At the foot of a toy shooter's grip, four plastic beams lie side by side and need one pin through all of them. Each beam is 6.1 mm thick, they repeat every 6.35 mm, and the stack measures 25.15 mm over its outer faces. The holes are 4.2 mm, with a seat 5.0 mm wide and 1.0 mm deep at both faces of every beam. The child's hand is close by, so nothing may stand out from the stack. Children push the pin in by hand and take it out again, many times; the beams must not rattle. In use it carries little more than the toy's own 3 N. The run is 400,000 a year.

Symmetry makes this pin easy to use: a 4.8 mm collar in the middle sits in the seats of the two inner beams, and an equal leg runs two beams deep to each side. The tips end level with the outer faces.

Only the outer half of each leg is split, and its bead catches in the last beam's far seat. In the inner beam the leg has a closed slot, so it can still spring. In each beam a 4.26 mm pad presses on the 4.2 mm hole and stops the rattle. At every joint between beams the leg is solid for 0.6 mm to each side, because shear acts there. I expect about 8 N to push a leg in and 20 N to pull it out.

Acetal stands the repeated springing. The pins are moulded many at a time, parted along the axis. A flat on the collar takes the gate mark, clear of the seat.

The model, in build123d:

```python
"""Long pin."""

from functools import cache
from math import radians, tan
from build123d import *

PITCH = 12.7
LAYER = PITCH / 2
GAP = 0.25  # play between two layers
HOLE_D = 4.2
SEAT_H = 1.0
SHANK_D = 4.0  # runs free in a hole
PAD_D = 4.26  # of a tight leg: its halves spring against the hole's wall
COLLAR_D = 4.8  # free in its seat, so that only the sprung pads locate a leg and the pitch of two mouldings may differ
BEAD_D = 4.8
COLLAR_FLAT = SHANK_D / 2  # from a pin's axis: the mark of its gate stands on this flat, 0.5 clear of the seat
END_PLAY = 0.05  # of a running leg, at its collar and at its bead
LEAD_IN, LEAD_OUT = 35, 58  # a bead's ramps, in degrees from the axis
SLIT = 0.9
SLOT = 2.0  # lets the two halves of a leg spring
SOLID = 0.6  # a leg is whole this far to each side of a plane of shear
COLLAR = GAP / 2 + SEAT_H  # from the boundary between two layers to the floor of a seat
BARB = (BEAD_D - HOLE_D) / 2


def turned(profile):
    """A solid of revolution about x, from its radii along x."""
    with BuildPart() as solid:
        with BuildSketch():
            Polygon((profile[0][0], 0), (profile[-1][0], 0), *profile[::-1], align=None)
        revolve(axis=Axis.X)
    return solid.part


def bead(catch, tip):
    """Two halves, each as round as the shank, so that they pass the hole freely when sprung together; the open bead is a little oval."""
    radius, rise = SHANK_D / 2, 1 / tan(radians(LEAD_OUT))
    crest, nose = catch + BARB * rise, tip - 1.5 * BARB / tan(radians(LEAD_IN))
    half = turned([(crest - 2 * BARB * rise, radius - 2 * BARB), (crest, radius), (nose, radius), (tip, radius - 1.5 * BARB)])
    return [Pos(0, side * (BEAD_D - SHANK_D) / 2) * half for side in (-1, 1)]


def pad(start, end):
    """A length of the leg that presses on the hole's wall, with a ramp before and behind."""
    low = PAD_D / 2 - BARB
    return turned([(start - SOLID, low), (start, PAD_D / 2), (end, PAD_D / 2), (end + SOLID, low)])


@cache
def leg(layers=1, tight=True):
    """A leg along x from the boundary between two layers. It is split in its last layer, and its bead catches in that layer's far seat.
    In a layer before that it has a closed slot and no bead. A tight leg has a pad in each hole."""
    last, play = (layers - 1) * LAYER, 0 if tight else END_PLAY
    collar, catch, tip = COLLAR_D / 2, last + LAYER - COLLAR + play, last + LAYER - GAP / 2
    with BuildPart() as split_leg:
        add(turned([(-GAP, collar), (COLLAR - play, collar), (COLLAR - play, SHANK_D / 2), (catch, SHANK_D / 2)]))
        add(bead(catch, tip))
        if tight:
            add(pad(last + COLLAR, catch))
        if layers > 1:
            add(pad(2 * COLLAR, LAYER - 2 * COLLAR))
        with BuildSketch():
            with Locations(*[(k * LAYER + LAYER / 2, 0) for k in range(layers)]):
                SlotOverall(LAYER - 2 * SOLID, SLOT)
            with Locations((last + LAYER / 2, 0)):
                Rectangle(LAYER, SLIT, align=(Align.MIN, Align.CENTER))
        extrude(amount=BEAD_D, both=True, mode=Mode.SUBTRACT)
    return split_leg.part


def collar_flat():
    """What the flat takes off the top of a pin's collar."""
    with BuildPart() as cut:
        with Locations((0, 0, COLLAR_FLAT)):
            Box(LAYER, COLLAR_D, COLLAR_D, align=(Align.CENTER, Align.CENTER, Align.MIN))
    return cut.part


first = 2
second = 2

with BuildPart() as both_legs:
    add(leg(first), rotation=(0, 180, 0))
    add(leg(second))
    add(collar_flat(), mode=Mode.SUBTRACT)

result = both_legs.part
```
